- Covers one end corner of a glass loading table, on the side where the roller chain runs.
- Datum: the outer vertical corner at the floor. a runs along the end face, b inward from it, z up.
- A long side panel of the same profile meets it at the corner and is welded on.
- At a 232 it meets a removable end panel only 935 high. A rib behind this seam has M6 threads at z 320, 610 and 900, each shared by both panels.
- Above the end panel a separate 2 mm cheek, welded in flush with this panel's edge at a 230.5, closes the flank from z 936 to the underside of the top. Beyond b 73 it reaches down only to z 1,029, over the chain cover.
- A cross member's face at b 92 has an M6 thread at a 212, z 105.
- The chain cover's screw heads reach z 1,029 and must stay hidden.
- A fixed upright tube, 62 in diameter, rises through the top at a 125, b 135.
- No load but knocks; needed 20 times a year.

The corner has to look like one piece with the side panel, so both are folded from 2 mm DC01 with the same outer profile up to the top, and joined by a mitre. The mitre is cut square to the sheet all along the profile. The inner faces then meet, and the weld fills the open outer edge.

The top is at 1,070, which leaves 39 between its underside and the chain cover's screw heads. It turns in over a wide shoulder and runs to b 180, past the tube. The plinth is set back 90, against the cross member.

The tube comes up almost on the mitre, 7 from it. A 66 hole is therefore shared: this panel has the smaller part, the side panel the rest, with 2 clear all round.

At the seam, ears with 6.6 holes at 320 and 900 and a notch at 610 interlock with the end panel's edge. This panel stands 135 higher than the end panel; the cheek closes that step, where the chain cover would otherwise show. Powder coating follows welding.

CAD program (CadQuery, mm):

```python
"""Far loading corner."""

import math
import cadquery as cq

HALF_WIDTH = 1080
CLEAR = {4: 4.5, 6: 6.6, 8: 9, 10: 11, 12: 13}  # clearance holes by thread
LEG_Y = 955
SHEET = 2
SEAM = 3  # gap between two panels
PLINTH = 90
SKIRT = [(PLINTH, 78), (PLINTH, 154, 2), (0, 187, 118)]
SHOULDER_TOP = 1070
SHOULDERED = SKIRT + [(0, SHOULDER_TOP, 118)]
END_SEAMS_Y = (-822, 848)
FAR_CORNER_WIDTH = HALF_WIDTH - END_SEAMS_Y[1]
FAR_CORNER_REACH = 180
FAR_CORNER_SECTION = SHOULDERED + [(FAR_CORNER_REACH, SHOULDER_TOP)]
BASE_SCREWS_Z = (320, 610, 900)  # one wide head on the seam holds both panels
EAR_D = 13
PLINTH_SCREW_Z = 105
PLINTH_SCREWS_Y = (END_SEAMS_Y[0] - 20, END_SEAMS_Y[1] + 20)
TABLE_STATIONS_X = (135, 2119)
CONSOLE_AT = (TABLE_STATIONS_X[0], LEG_Y, 1175)
NECK_HOLE = 66
Z = cq.Vector(0, 0, 1)


def corner_arc(before, corner, after):
    """Start, middle and end of the arc at a corner (u, v, radius); a sharp corner gives its point three times."""
    point, radius = cq.Vector(*corner[:2]), corner[2]
    if not radius:
        return point, point, point
    back = (cq.Vector(*before[:2]) - point).normalized()
    on = (cq.Vector(*after[:2]) - point).normalized()
    half = math.acos(back.dot(on)) / 2
    reach = radius / math.tan(half)
    middle = point + (back + on).normalized() * (radius / math.sin(half) - radius)
    return point + back * reach, middle, point + on * reach


def directions(path):
    """The unit direction of each leg of a path."""
    return [(cq.Vector(*b[:2]) - cq.Vector(*a[:2])).normalized() for a, b in zip(path, path[1:])]


def sheet_faces(path, thickness):
    """Both faces of a folded sheet. The metal lies to the right of the path, whose radii are inside radii."""
    ways = directions(path)
    face, back = [], []
    for corner, come, go in zip(path, ways[:1] + ways, ways + ways[-1:]):
        inner = cq.Vector(*corner[:2]) + (come + go).cross(Z) * (thickness / (1 + come.dot(go)))
        radii = (corner[2], corner[2] + thickness) if len(corner) > 2 else (0, 0)
        turns_right = come.cross(go).z < 0
        face.append((*corner[:2], radii[turns_right]))
        back.append((inner.x, inner.y, radii[not turns_right]))
    return face, back


def folded(path, thickness, workplane):
    """The section of a folded sheet, drawn on a workplane from its first, sharp corner."""
    face, back = sheet_faces(path, thickness)
    corners = face + back[::-1]
    section = workplane.moveTo(*corners[0][:2])
    for k in range(1, len(corners)):
        start, middle, end = corner_arc(corners[k - 1], corners[k], corners[(k + 1) % len(corners)])
        section = section.lineTo(start.x, start.y)
        if corners[k][2]:
            section = section.threePointArc((middle.x, middle.y), (end.x, end.y))
    return section.close()


def section_stations(section):
    """Points along a section's outer face, each with the way into the metal: the ends of the flats, and at most every 10 degrees of a wide bend or 45 of a tight one."""
    face = sheet_faces(section, SHEET)[0]
    ways = directions(face)
    stations = [(cq.Vector(*face[0][:2]) - ways[0], ways[0].cross(Z))]
    for k, (come, go) in enumerate(zip(ways, ways[1:]), 1):
        angle = math.degrees(math.atan2(come.cross(go).z, come.dot(go)))
        radius = math.copysign(face[k][2], -angle)
        centre = corner_arc(*face[k - 1:k + 2])[0] + come.cross(Z) * radius
        steps = math.ceil(abs(angle) / (10 if abs(radius) > 10 else 45))
        for step in range(steps + 1):
            turn = math.radians(angle * step / steps)
            inward = come.cross(Z) * math.cos(turn) + come * math.sin(turn)
            stations.append((centre - inward * radius, inward))
    return stations + [(cq.Vector(*face[-1][:2]) + ways[-1], ways[-1].cross(Z))]


def mitre_cutter(section):
    """The waste at a corner at x = 0, cut square to the sheet so that the inner faces meet."""
    frames = []
    for point, inward in section_stations(section):
        cut = (point + inward * SHEET).x + 0.05
        outer, inner = point - inward * 1.2, point + inward * (SHEET + 1.2)
        corners = [(-5, outer.x, outer.y), (cut, outer.x, outer.y), (cut, inner.x, inner.y), (-5, inner.x, inner.y)]
        frames.append(cq.Wire.makePolygon([cq.Vector(*corner) for corner in corners], close=True))
    return cq.Solid.makeLoft(frames, True)


def discs(d, points, y=0):
    """Discs through the sheet at points (x, z), from y inwards."""
    return cq.Workplane("XZ", origin=(0, y, 0)).pushPoints(points).circle(d / 2).extrude(-SHEET)


# Under each screw head one panel has an ear with the hole and its neighbour a notch, in turn.
ears = [(FAR_CORNER_WIDTH, z) for z in BASE_SCREWS_Z[::2]]
notches = [(FAR_CORNER_WIDTH, z) for z in BASE_SCREWS_Z[1::2]]

neck_hole = (
    cq.Workplane("XY", origin=(HALF_WIDTH - CONSOLE_AT[1], CONSOLE_AT[0], SHOULDER_TOP + 1))
    .circle(NECK_HOLE / 2)
    .extrude(-20)
)

result = (
    folded(FAR_CORNER_SECTION, SHEET, cq.Workplane("YZ", origin=(SEAM / 2, 0, 0)))
    .extrude(FAR_CORNER_WIDTH - SEAM)
    .union(discs(EAR_D, ears))
    .cut(discs(CLEAR[6], ears))
    .cut(discs(EAR_D + 1, notches))
    .cut(mitre_cutter(FAR_CORNER_SECTION))
    .cut(discs(CLEAR[6], [(HALF_WIDTH - PLINTH_SCREWS_Y[1], PLINTH_SCREW_Z)], PLINTH))
    .cut(neck_hole)
)
```
